Two plain bearings carry the flywheel of a cutting press, one at each end of its hub. With two per machine we need 400 a year.

The hub is iron with a 104 mm H7 bore. Counted from the hub's end face, a clutch ring fills the bore from 32 mm inward. The bearing runs on a steel collar of 90 mm, turned 0.06 mm under that size. A grease hole in the hub arrives 16 mm from the end face, and the user greases it once a shift.

The flywheel turns at 224 rpm all day while the collar mostly stands still. During a stroke both turn together. The wheel's 80 kg and some 500 N of belt pull, an estimate, load the pair with 1.3 kN. The bearings' middles are 70 mm apart; the weight acts 15 mm inward from the middle of the outer one, which is farther from the press's frame, and the belts pull midway between the two. In a cut the clutch's single key also pushes the wheel sideways. The cutting force of 59 kN acts on a 12.5 mm eccentric and the key about 27 mm off the axis, so the pair takes up to 59 x 12.5 / 27 = 27 kN. Leather dust is about, but no water. Users replace worn bearings themselves.

Turned from cast tube in CuSn12, this bush suits slow, greased running. The outer one carries more of the weight, and with half the belt pull 785 x 55 / 70 + 250 = 870 N. Groove and chamfers leave 24 of its 32 mm length to bear, so the pressure is 870 / (90 x 24) = 0.4 MPa at 1.1 m/s. In a cut the key adds up to 13.5 kN on each, or 6.3 MPa, but then bush and collar turn together, and CuSn12 yields only at some 150 MPa.

It is pressed in, so that it turns with the wheel and its grease hole stays under the hub's. For that the outside is 104.09 mm. About 0.8 of this interference comes through to the bore, so I turn the bore to 90.07 and it closes to 90.00 in place. Bored to 90.00 beforehand, it would close by 0.07 and seize on a collar with 0.06 mm of play.

A groove 6 mm wide and 1 mm deep runs round the middle of the bore, and a 4 mm hole feeds it. As the hole is exactly in the middle, the same bush fits either end of the hub. Chamfers of 1 mm lead it into its seat and over the collar.

The part in FreeCAD (millimetres):

```python
"""Flywheel bush."""

import FreeCAD as App
import Part
from FreeCAD import Vector

PRESS = 0.09  # on the outside of what is pressed into the hub's 104 mm H7 bore
CLOSES = 0.8  # the share of it by which a bush's bore closes
BEVEL = 1
GREASE_WAY = 4
GROOVE_W = 6
GROOVE_H = 1
FLY_BORE = 104
FLY_BUSH_L = 32
COLLAR_D = 90
X = Vector(1, 0, 0)
Y = Vector(0, 1, 0)


def rims(part):
    return [e for e in part.Edges if isinstance(e.Curve, Part.Circle)]


def sleeve(bore, outside, length, edge):
    """A ring along Y with chamfered ends."""
    ring = rod(Vector(), Y, outside, length).cut(rod(Vector(), Y, bore, length))
    return ring.makeChamfer(edge, rims(ring))


def rod(at, way, d, length):
    return Part.makeCylinder(d / 2, length, at, way)


def grease_groove(part, bore, y, width=GROOVE_W):
    """A groove round the bore of a bush along Y, fed by a hole toward -x."""
    part = part.cut(rod(Vector(0, y - width / 2, 0), Y, bore + 2 * GROOVE_H, width))
    return part.cut(rod(Vector(0, y, 0), -X, GREASE_WAY, bore))


def unpressed(bore, seat):
    """Bore and outside of a bush as it is turned; in its seat the bore closes to H8."""
    return round(bore + CLOSES * PRESS, 2), seat + PRESS


bore = COLLAR_D
outside = FLY_BORE
length = FLY_BUSH_L

bush = sleeve(*unpressed(bore, outside), length, BEVEL)
bush = grease_groove(bush, bore, length / 2)

result = bush
Part.show(result)
```
